- Fixes one blade of a small drone's rotor and is the pivot on which that blade swings; it must be tight while the blade stays free.
- Blade: root eye 5.6 across and 2.4 high, with a 2.6 bore.
- Rotor bell: aluminium top 2.1 thick, tapped M1.6 x 0.35 right through, windings underneath. The holes are 4.9 from the rotor's axis, two to a bell.
- Load: about 22 N sideways from the spinning blade at 7,900 rpm, through the middle of the eye.
- The owner changes blades at home with a small key.
- It is in plain view and gets damp.
- Eight per aircraft, 800,000 a year.

At 800,000 a year a shouldered screw should be headed, not turned: no chips, and the thread is rolled. C10C steel upsets easily, and nickel keeps it bright.

The shoulder does the main job. It is 2.55 long against an eye of 2.4, and 2.4 across in a 2.6 bore. Tightened, it seats on the bell and leaves the blade 0.15 of play along and 0.1 a side.

The M1.6 thread is 2.0 long, so it ends inside the 2.1 top and can't reach the windings. The blade's pull bends it by 22 N x 1.2 mm = 26 N mm. On the 1.17 core that is about 170 MPa even without help from the shoulder's seat, which low-carbon steel carries.

The rotor shakes, and a plain thread only 2.0 long can work loose and throw a blade, so the thread carries a locking patch of nylon, put on after plating. Nylon grips again when the owner puts a screw back, where a patch of dry adhesive holds only once. It wears a little each time, so new blades come with new screws. The patch is a note in the program, not a shape, so the order for the screw must name it.

The head is 5.3 across and 1.1 high, so it covers nearly all of the eye. A 1.5 hexagon socket goes the full depth of the head, to give the key as much grip as it can.

The part in CadQuery (millimetres):

```python
"""Blade screw."""

import math
import cadquery as cq

SHOULDER_D, SHOULDER_L, BLADE_THREAD_D, BLADE_THREAD_L = 2.4, 2.55, 1.6, 2
BLADE_HEAD_D, BLADE_HEAD_H, BLADE_KEY = 5.3, 1.1, 1.5


def tan(degrees):
    return math.tan(math.radians(degrees))


def post(at, d, z0, z1, angle):
    """A boss, pin or cored hole, of diameter d at z1, that widens toward z0."""
    h = abs(z1 - z0)
    cone = cq.Solid.makeCone(d / 2 + h * tan(angle), d / 2, h, cq.Vector(*at, z0), cq.Vector(0, 0, z1 - z0))
    return cq.Workplane(obj=cone)


def make_blade_screw():
    """A shouldered screw that leaves the blade free; z = 0 is the top of the bell."""
    top = SHOULDER_L + BLADE_HEAD_H
    head = (
        cq.Workplane("XY", origin=(0, 0, SHOULDER_L))
        .circle(BLADE_HEAD_D / 2)
        .extrude(BLADE_HEAD_H)
        .faces(">Z")
        .edges()
        .fillet(0.4)
    )
    shoulder = cq.Workplane("XY").circle(SHOULDER_D / 2).extrude(SHOULDER_L)
    # The thread carries a nylon locking patch, put on after plating
    thread = cq.Workplane("XY").circle(BLADE_THREAD_D / 2).extrude(-BLADE_THREAD_L)
    key = (
        cq.Workplane("XY", origin=(0, 0, top))
        .polygon(6, BLADE_KEY / math.cos(math.radians(30)))
        .extrude(-BLADE_HEAD_H)
    )
    return (
        head.union(shoulder)
        .union(thread)
        .cut(post((0, 0), BLADE_HEAD_D - 1.7, top + 0.01, top - 0.15, 45))
        .cut(key)
    )


result = make_blade_screw()
```
